- Takes current from a sprung dock pin on the rear of a warehouse robot: 54 V, up to 15 A.
- The robot may stop 30 mm to either side of the pin.
- Datum: the back face of a 12 mm insulating block, which may be pocketed 2 mm deep to locate the part. The contact face must lie 24 mm from that datum.
- The block has holes for M4 x 16 screws from behind, 25 mm to each side of the centre, and a 10 mm hole in the middle. Through this a brass cable pillar with an M5 stud, 6 mm long, must reach the part.
- The face sits in a round-ended body opening, 103 x 15 mm.
- Indoors, wiped by the pin several times a day.
- 600 a year.

The docking error sets the length. At 100 mm, a pin 30 mm off centre still has 20 mm of contact beyond it. With a height of 12 mm and round ends it keeps 1.5 mm of air all round in the body opening.

The bar is 14 mm thick: 2 in the pocket, which locates it, and 12 standing out to the 24 mm plane. Free-cutting brass conducts well and mills quickly from bar, and 8 µm of nickel keeps the face from tarnishing.

All threads are blind and enter from behind, so the face stays whole: two M4, 7.5 mm deep, for the 6 mm of screw that enters, and one M5 in the middle, 8.5 deep. The cable pillar seats directly on the brass, with no plastic in the current's joint.

The model, in build123d:

```python
"""Charging contact. Its back is z = 0, on the pocket's floor, 10 mm in front of the block's back face; the contact face is z = 14."""

from build123d import *

CONTACT_L = 100
CONTACT_H = 12
CONTACT_T = 14
CONTACT_SCREW_X = 25
PITCH = {3: 0.5, 4: 0.7, 5: 0.8, 6: 1, 8: 1.25}
UP = (0, 0, 1)
DOWN = (0, 0, -1)
RIGHT = (1, 0, 0)
FRONT = (0, 1, 0)
SIDES = (-1, 1)
UNDER = (Align.CENTER, Align.CENTER, Align.MAX)


def at(x=0, y=0, z=0, way=UP, across=None):
    """A place whose z axis points along way."""
    return Location(Plane((x, y, z), x_dir=across or (FRONT if abs(way[0]) > 0.9 else RIGHT), z_dir=way))


def bores(places, d, depth, mode=Mode.SUBTRACT):
    with Locations(*places):
        Cylinder(d / 2, depth, align=UNDER, mode=mode)


def blind_taps(places, size, depth):
    bores(places, size, depth)
    bores(places, size - PITCH[size], depth + 3 * PITCH[size])


CONTACT_SCREWS, TERMINAL = [at(i * CONTACT_SCREW_X, 0, 0, DOWN) for i in SIDES], at(way=DOWN)

with BuildPart() as contact:
    with BuildSketch():
        SlotOverall(CONTACT_L, CONTACT_H)
    extrude(amount=CONTACT_T)
    blind_taps(CONTACT_SCREWS, 4, 7.5)
    blind_taps([TERMINAL], 5, 8.5)

result = contact.part
```
